- Fixed half of a finger's knuckle in a powered hand. The finger turns 85° on it toward the palm.
- Datum: knuckle axis; sizes in mm.
- Knuckle axle 3 across, in a bronze bush 4 outside and 7 long. The finger's ears stand 7.2 apart.
- Second axis 3.5 behind and 7.8 above, for two coupling bars whose inner faces are 3 apart: axle 2.5, bush 3.5 outside.
- Drive housing underneath: top face 2.4 below the axis, with a groove 4 wide and 0.6 deep under the bush. A slit 2.5 wide runs down to 13.7 and is closed by M1.6 screws 1 behind the axis, 6.1 and 10.5 below.
- The housing also has an upright bore 5 across, its centre 4 in front of the knuckle axis, in which the drive nut slides, 4.92 across. The nut must still run free when the slit is closed. To find its zero it runs up against the underside of this part with about 100 N.
- With 50 N on the fingertip the knuckle axle presses down with up to 1,020 N, and the bars pull their axle up with up to 395 N.
- Dust and crumbs reach it.
- Quantity: 2,000 a year.

The main load presses this part down onto the housing, so its head, 7 mm wide, rests flat on the housing's top. The screws only clamp, and so hold it down when the nut pushes from below.

It is milled from 7075-T6. The 4 mm bush seat needs more metal below than the head has, so a round boss dips into the housing's groove and leaves 0.8 mm under the bush. The axle loads the bush with 1,020 / (3 × 7) = 49 MPa.

The lug for the bars is 2.8 mm wide, which leaves 0.1 mm of play on each side. Round its bush it keeps 0.75 mm: 395 N on 2 × 0.75 × 2.8 mm² is 94 MPa.

The tongue is 2.46 mm wide, with each flank held to 0.01 mm, so the slit closes by only about 0.04 mm. That leaves the nut free, which has 0.08 mm of play in its bore.

CAD program (CadQuery, mm):

```python
"""Knuckle base."""

import math
import cadquery as cq

RUN = 0.04
BUSH_LEAD_IN = 0.2
BAR_ROOT = (-3.5, 7.8)
KNUCKLE_D = 3
AXLE_D = 2.5
HOUSING_HALF = 3.5
LUG_HALF = 1.4
BUSH_SEAT = {KNUCKLE_D: 4, AXLE_D: 3.5}  # the axles run in pressed bronze bushes
EYE_R = 2.5
KNUCKLE_BOSS_R = 2.8
BASE_EYES = [((HOUSING_HALF, 0, 0), BUSH_SEAT[KNUCKLE_D]), ((LUG_HALF, -BAR_ROOT[0], BAR_ROOT[1]), BUSH_SEAT[AXLE_D])]
FORK_HALF = 1.25
HOUSING_F = (-3.3, 7)
HOUSING_TOP = -2.4
TONGUE_SCREWS = [(-1, -6.1), (-1, -10.5)]
TONGUE_F = 1
TONGUE_END = -12.5
TONGUE_HALF = FORK_HALF - RUN / 2
SIDE = cq.Plane(origin=(0, 0, 0), xDir=(0, -1, 0), normal=(-1, 0, 0))


def polar(r, angle, origin=(0, 0)):
    return origin[0] + r * math.cos(math.radians(angle)), origin[1] + r * math.sin(math.radians(angle))


def heading(a, b):
    return math.degrees(math.atan2(b[1] - a[1], b[0] - a[0]))


def strap(a, ra, b, rb, half):
    """Two eyes and the tangents between them."""
    way, spread = heading(a, b), math.degrees(math.acos((ra - rb) / math.dist(a, b)))
    a1, a2, b1, b2 = (polar(r, way + s * spread, c) for c, r in ((a, ra), (b, rb)) for s in (1, -1))
    return (
        cq.Workplane(SIDE)
        .moveTo(*a1)
        .threePointArc(polar(-ra, way, a), a2)
        .lineTo(*b2)
        .threePointArc(polar(rb, way, b), b1)
        .close()
        .extrude(half, both=True)
    )


def eye(body, at, d):
    """The seat of a bush, right through, with a lead-in on the side where it enters."""
    x, y, z = at
    mouth = cq.Workplane("YZ", origin=(x, 0, 0))
    return body.copyWorkplane(mouth).pushPoints([(y, z)]).cskHole(d, d + 2 * BUSH_LEAD_IN, 90, depth=15)


back = HOUSING_F[0]
housing = (
    cq.Workplane(SIDE)
    .polyline([(back, HOUSING_TOP), (6, HOUSING_TOP), (6, -1.8), (2, 2.8), (back, 2.8)])
    .close()
    .extrude(HOUSING_HALF, both=True)
    .edges(cq.selectors.NearestToPointSelector((0, -2, 2.8)))
    .fillet(2.5)
)
boss = (
    cq.Workplane(SIDE)
    .moveTo(-KNUCKLE_BOSS_R, 0)
    .threePointArc((0, -KNUCKLE_BOSS_R), (KNUCKLE_BOSS_R, 0))
    .close()
    .extrude(HOUSING_HALF, both=True)
)
lug = strap((-0.6, 1), 2.6, BAR_ROOT, EYE_R, LUG_HALF)
tongue = (
    cq.Workplane(SIDE)
    .polyline([(back, HOUSING_TOP), (back, TONGUE_END), (TONGUE_F, TONGUE_END), (TONGUE_F, HOUSING_TOP)])
    .close()
    .extrude(TONGUE_HALF, both=True)
    .edges("|X and <Z")
    .fillet(1)
)

base = housing.union(boss).union(lug).union(tongue)
for at, d in BASE_EYES:
    base = eye(base, at, d)
base = base.cut(cq.Workplane(SIDE).pushPoints(TONGUE_SCREWS).circle(1.7 / 2).extrude(9, both=True))

result = base
```
